Floor plate of a small roaming robot; everything stands on it. Datum: axle middle, x left, y rearward, mm.
- A shell of 159 inside radius lifts off over it. Its open mouth, 170 wide, is at the front, and the plate's edge draws back behind it.
- Wheels 65 × 26 at x ±110, axle 20 above the plate. They slide 8 outboard, then lift out.
- Tongues 10 wide: 2 thick, along y, at (±72.7, ±18); 1 thick, along x, at (±40, −40), (−55, 85), (±20, −108).
- M3 screws at (±35, ±25), through a motor cradle 143 × 60 glued on top, and at (±55, −87), for two glides 4.5 off the floor that take the nose under a hand.
- A caster frame 44 × 40 rises through at (0, 120); its feet bear from below out to x ±35.
- A 20 × 1 strap holds a pack 37 wide, centred at (20, 72).
- Shell keys 24 wide, 48° either side of the front, from radius 139.6 outward.
- A hand puts 25 N on each tongue place at (±40, −40).
- Dry rooms. One a year.

Nearly all of the brief is hole positions, so one laser cut in 2 mm card sets every place at once. The outline is 158 mm in radius, which leaves the shell 1 mm all round.

The wheel slots are 40 × 72 mm. At the plate, 20 mm below its axle, the wheel is 51 mm long, so it lifts out with 10 mm at each end, and the slot reaches 9.5 mm past the tyre outboard, enough to slide it off. Tongue slots are 0.5 mm larger than the tongues each way, and glue fills the play. Screw holes are 3.4 mm.

The caster opening is 48 × 42 mm, so each foot laps 11 mm under the plate and pushes up against it. The key notches leave 0.3 mm on each side and 0.6 mm inward. Two 22 × 2 mm slots take the strap. The front edge is bowed in at a radius of 300 mm.

The loaded tongue places lie 10 mm ahead of the cradle, but a hand there tips the robot onto its glides, and the card then spans the 57 mm from glides to cradle. The glides take 50 × 40 / 87 = 23 N, which bends the card at the tongue places with 23 × 47 = 1080 N·mm. Spread over some 165 mm of 2 mm card, that is 10 MPa. Solid board breaks at roughly 20 MPa along its grain and half that across, so the sheet must be laid with its grain along y.

CAD program (FreeCAD, mm):

```python
"""Deck. Its underside is at z = 0, 22 below the axle."""

from math import cos, radians, sin, sqrt

import FreeCAD as App
import Part
from FreeCAD import Vector

WALL_CARD = 1
DECK_CARD = 2
LIGHT_CARD = 1
PLATE_CARD = 2
M3_HOLE = 3.4
TONGUE = 10
SLOT_PLAY = 0.5
DRUM_R = 160
INSIDE_R = DRUM_R - WALL_CARD
DECK_R = INSIDE_R - 1  # the shell lifts off over it
BOW_BEARING, BOW_REACH, BOW_R = -5, 129, 300  # its front edge is bowed in behind the shell's mouth
LINING_Y = -108
LINING_TONGUE_PITCH = 40
POST_PLACES = ((-40, -40), (40, -40), (-55, 85))
GLIDE_PITCH, GLIDE_Y = 110, -87
WHEEL_WIDTH = 26
TRACK = 220
WHEEL_SLOT, WHEEL_SLOT_X = (40, 72), 112.5  # with room outboard to draw the wheel off its shaft
GEARBOX_WIDTH = 18.8
WHEEL_GAP = 4.5
GEARBOX_X = (TRACK - WHEEL_WIDTH - GEARBOX_WIDTH) / 2 - WHEEL_GAP
CRADLE_X = GEARBOX_X - GEARBOX_WIDTH / 2 - PLATE_CARD  # the outer face of each upright
PLATE_TONGUE_PITCH = 36
CASTER_Y = 120
CASTER_HOLE = (48, 42)
PCB_PITCH = (70, 50)
PACK, PACK_AT = (68, 37, 19), (20, 72)  # two 18650 cells side by side, aft to load the caster
STRAP_SLOT = (22, 2)
FLOOR_BEARING = 48  # each floor sensor hangs in the shell, straight ahead of its tyre, and looks through a notch in the deck
FLOOR_BRACKET = (19, 24, 20)  # reach, width and rise; its legs key the shell in that notch
FLOOR_BRACKET_R = sqrt(INSIDE_R**2 - (FLOOR_BRACKET[1] / 2) ** 2)
KEY_PLAY = 0.6


def around(bearing, radius, z=0):
    """A point of the drum."""
    return Vector(radius * sin(radians(bearing)), -radius * cos(radians(bearing)), z)


def radial(bearing, radius, z=0):
    """A place of the drum, with x pointing outward."""
    return App.Placement(around(bearing, radius, z), App.Rotation(Vector(0, 0, 1), bearing - 90))


def slot(x, y, length, width):
    """A rectangular cutter through the deck, centred on x, y."""
    return Part.makeBox(length, width, 3 * DECK_CARD, Vector(x - length / 2, y - width / 2, -DECK_CARD))


def hole(x, y, radius):
    """A round cutter through the deck."""
    return Part.makeCylinder(radius, 3 * DECK_CARD, Vector(x, y, -DECK_CARD))


BOW_CENTRE = around(BOW_BEARING, BOW_REACH + BOW_R)

# the disc's seam is turned to the front, where the bow removes it
deck = Part.makeCylinder(DECK_R, DECK_CARD).rotated(Vector(0, 0, 0), Vector(0, 0, 1), -90)

cutters = [hole(BOW_CENTRE.x, BOW_CENTRE.y, BOW_R)]

for side in (1, -1):
    wheel_slot = slot(side * WHEEL_SLOT_X, 0, *WHEEL_SLOT)
    uprights = [e for e in wheel_slot.Edges if e.BoundBox.ZLength > DECK_CARD]
    cutters.append(wheel_slot.makeFillet(3, uprights))

cutters.append(slot(0, CASTER_Y, *CASTER_HOLE))

for side in (1, -1):
    notch = slot(0, 0, 2 * FLOOR_BRACKET[0], FLOOR_BRACKET[1] + KEY_PLAY)
    place = radial(side * FLOOR_BEARING, FLOOR_BRACKET_R - KEY_PLAY)
    cutters.append(notch.transformed(place.toMatrix()))

for side in (1, -1):
    cutters.append(hole(side * GLIDE_PITCH / 2, GLIDE_Y, M3_HOLE / 2))
    for end in (1, -1):
        cutters.append(hole(side * PCB_PITCH[0] / 2, end * PCB_PITCH[1] / 2, M3_HOLE / 2))
        cutters.append(
            slot(
                side * (CRADLE_X + PLATE_CARD / 2),
                end * PLATE_TONGUE_PITCH / 2,
                PLATE_CARD + SLOT_PLAY,
                TONGUE + SLOT_PLAY,
            )
        )

for x, y in (*POST_PLACES, (LINING_TONGUE_PITCH / 2, LINING_Y), (-LINING_TONGUE_PITCH / 2, LINING_Y)):
    cutters.append(slot(x, y, TONGUE + SLOT_PLAY, LIGHT_CARD + SLOT_PLAY))

for side in (1, -1):
    cutters.append(slot(PACK_AT[0], PACK_AT[1] + side * (PACK[1] + STRAP_SLOT[1]) / 2, *STRAP_SLOT))

result = deck.cut(cutters).removeSplitter()
Part.show(result)
```
